A forklift's blade folds up about this pin. The pin also carries the spring force that keeps the blade folded.

Start at the blade's inner face and go outward. The blade is 59 mm wide with a 20.05 mm bore, followed by a 0.5 mm friction lining, the outer cheek, 12 mm thick and bored 20 mm, shims of 1.5 mm nominal, and a disc spring bored 20.4 mm. The spring must end up 2.55 mm high, from 3.15 mm free; it then pulls 5.8 kN. At assembly, shims from 0.1 to 2.5 mm are picked until the free spring stands 0.6 mm above the pin's end. Going inward, there is a gap of 0.5 mm and then the inner cheek, 12 mm thick and bored 26 mm.

The pull of the spring has to press the blade against the lining. Under rated load the blade puts 34 kN across the pin, shared by the cheeks, and three times that in the proof test. It must come out with hand tools.

The pin has to push on the blade and not on the inner cheek, so it has a head of 25.95 mm that passes through that cheek and seats on the blade. The head is 15.5 mm long and stands 3 mm out of the cheek. Its shoulder takes the spring's 5.8 kN at about 27 MPa.

The 19.95 mm shank is 75.55 mm long: blade, lining, cheek, shim and the spring at 2.55 mm. A washer bolted hard against the pin's end therefore sets the spring, once the shims are picked. They can't be left out of the work: a stack 0.2 mm too thin leaves only 4 kN, and the cheek's plate alone can be that far off.

That bolt is an M8, in a thread 18 mm deep. The thread reaches past the joint between blade and outer cheek and leaves 262 mm² there. At proof load, 51 kN gives 195 MPa in shear, so the pin is turned from heat-treated 42CrMo4 bar and zinc plated. A chamfer of 1 mm on the shank's end guides it in; the one on the head only breaks the edge that stands out of the cheek.

The part in CadQuery (millimetres):

```python
"""Heel pin."""

import cadquery as cq

LEAD_IN = 1
PLAY = 0.05
HEEL_PIN_D = 20
HEEL_TAP_L = 18
SHANK_W = 60
FORK_CHEEK_T = 12
HEEL_W = 59
FRICTION_T = (SHANK_W - HEEL_W) / 2
DISC_FITTED = 2.55
HEEL_SHIM_T = 1.5
HEEL_HEAD_D = 26
HEEL_HEAD_T = 3
HEEL_PIN_HEAD, HEEL_PIN_L = HEEL_HEAD_T + FORK_CHEEK_T + FRICTION_T, HEEL_W + FRICTION_T + FORK_CHEEK_T + HEEL_SHIM_T + DISC_FITTED


def blind(z, d, depth):
    """Tapped blind hole on the Z axis, from z down: the thread, then the tapping drill's end."""
    pitch = {6: 1, 8: 1.25, 10: 1.5, 12: 1.75, 16: 2}[d]
    core, deep = (d - pitch) / 2, depth + 3 * pitch
    return (
        cq.Workplane("XZ", origin=(0, 0, z))
        .polyline([(0, 0), (d / 2, 0), (d / 2, -depth), (core, -depth), (core, -deep), (0, -deep - 0.6 * core)])
        .close()
        .revolve(360, (0, 0, 0), (0, 1, 0))
    )


length = HEEL_PIN_L
head_l = HEEL_PIN_HEAD

r, head, c = (HEEL_PIN_D - PLAY) / 2, (HEEL_HEAD_D - PLAY) / 2, LEAD_IN

result = (
    cq.Workplane("XZ")
    .polyline([(0, -head_l), (head - c, -head_l), (head, c - head_l), (head, 0), (r, 0), (r, length - c), (r - c, length), (0, length)])
    .close()
    .revolve(360, (0, 0, 0), (0, 1, 0))
    .cut(blind(length, 8, HEEL_TAP_L))
)
```
